Each finger of a robot hand hangs from a part that fits between two 3 mm palm plates, 10 apart. With the knuckle's axis as datum, the lower plate's top is 6 below and ends 9.5 behind, the upper plate's underside is 4 above and ends 6 behind, and two M2 bolts pass through both, 12.5 behind and 9 apart. The part carries a 5 mm thick finger link, whose root has 6.5 radius and turns on a 5.4 mm long bush with an M2 screw, and a second such pin 10.5 away, 46 degrees above straight ahead; a 10 N knock on the fingertip twists it sideways with 1.15 N m. A finger must come off whole with hand tools; four are needed a year.

The finger has to leave the palm without being taken apart, so the part is a block that slides in from the front, with two cheeks that carry the pins.

The block is 15 wide and 9.9 high, which leaves 0.1 mm of play under it: at the gap's full 10, even a true one would stick. Its rear edges are chamfered 0.6 to find the way in, and a shoulder stops against the upper plate's edge. The two bolts pass through 2.4 mm holes. Sintering strays by 0.2 mm or so, so a thick one can come out 10.1 high and won't slide in: its flat underside must be rubbed down until the block is 9.9 high, before it is fitted. More play would spare the rubbing, but the bolts would then have to bend the plates further to grip a thin one.

The cheeks are 2 mm thick and 5.4 apart, the length of the bushes. The knock puts 1,145 / 7.4 = 155 N into each, one pulled and one pushed, which is about 6 MPa over 12 mm of height. The block tapers into them, so the step is not abrupt. The throat lies 8.5 behind the axis, 2 mm clear of the link's root.

PA12 bends before it breaks and sinters without tooling. The pin holes are drilled 2.05 through both cheeks at once, in line.

CAD program (CadQuery, mm):

```python
"""Knuckle fork. Slides in between the palm plates until its shoulder meets the upper one (the frame; the lower is the deck); two bolts hold it, so that a finger comes off whole.

The origin is on the knuckle's axis: X ahead, Y up, Z along the pins. The heights from DECK_Z to KNUCKLE_Z count from 10 below it.
"""

import math
import cadquery as cq

LEAD_CHAMFER = 0.6
BLOCK_PLAY = 0.1  # between the fork's flat underside and the deck; a block that sinters thicker is rubbed down there
LONG_STANDOFF = 10
THICK = 3
THIN = 2
DECK_Z, PALM_GAP = 1, LONG_STANDOFF
DECK_TOP = DECK_Z + THICK
FRAME_Z = DECK_TOP + PALM_GAP
FRAME_SETBACK = 6
KNUCKLE_Z = 10
PALM_PIN = (10.5, 46)
PIN_EYE = 3.2
LINK_T = 5
SIDE_PLAY = 0.2
PLATE_IN = LINK_T / 2 + SIDE_PLAY
PLATE_OUT = PLATE_IN + THIN
PIN_HOLE = 2.05
KNUCKLE_W, KNUCKLE_BACK, KNUCKLE_THROAT, KNUCKLE_GUSSET = 15, -16, -8.5, -3.5  # the block of a digit's fork, between the palm plates
KNUCKLE_BOLT_X, KNUCKLE_BOLT_ZS = -12.5, (-4.5, 4.5)


def polar(radius, angle, about=(0, 0)):
    return about[0] + radius * math.cos(math.radians(angle)), about[1] + radius * math.sin(math.radians(angle))


def fork_block(half, top):
    """The block between the palm plates, from the corners (x, half width) of its plan, with a lead-in round its back."""
    return (
        cq.Workplane("XZ", origin=(0, top, 0))
        .polyline([*half, *((x, -z) for x, z in reversed(half))])
        .close()
        .extrude(PALM_GAP - BLOCK_PLAY)
        .faces("<X")
        .edges()
        .chamfer(LEAD_CHAMFER)
    )


low, high = DECK_TOP + BLOCK_PLAY - KNUCKLE_Z, FRAME_Z - KNUCKLE_Z
pin = polar(*PALM_PIN)

cheeks = (
    cq.Workplane("XY")
    .polyline([(KNUCKLE_THROAT, low), (0, low), polar(PIN_EYE, -30, pin), polar(PIN_EYE, 105, pin), (-FRAME_SETBACK, high + THICK), (-FRAME_SETBACK, high), (KNUCKLE_THROAT, high)])
    .close()
    .extrude(PLATE_OUT, both=True)
    .union(cq.Workplane("XY").center(*pin).circle(PIN_EYE).extrude(PLATE_OUT, both=True))
    .union(cq.Workplane("XY").circle(-low).extrude(PLATE_OUT, both=True))
)
block = fork_block([(KNUCKLE_BACK, KNUCKLE_W / 2), (KNUCKLE_THROAT, KNUCKLE_W / 2), (KNUCKLE_GUSSET, PLATE_OUT)], high)
slot = cq.Workplane("XY", origin=(KNUCKLE_THROAT, 0, 0)).box(40, 40, 2 * PLATE_IN, centered=(False, True, True))

fork = (
    cheeks.union(block)
    .cut(slot)
    .copyWorkplane(cq.Workplane("XY", origin=(0, 0, PLATE_OUT)))
    .pushPoints([(0, 0), pin])
    .hole(PIN_HOLE)
    .copyWorkplane(cq.Workplane("XZ", origin=(0, low, 0)))
    .pushPoints([(KNUCKLE_BOLT_X, z) for z in KNUCKLE_BOLT_ZS])
    .hole(2.4)
)

result = fork
```
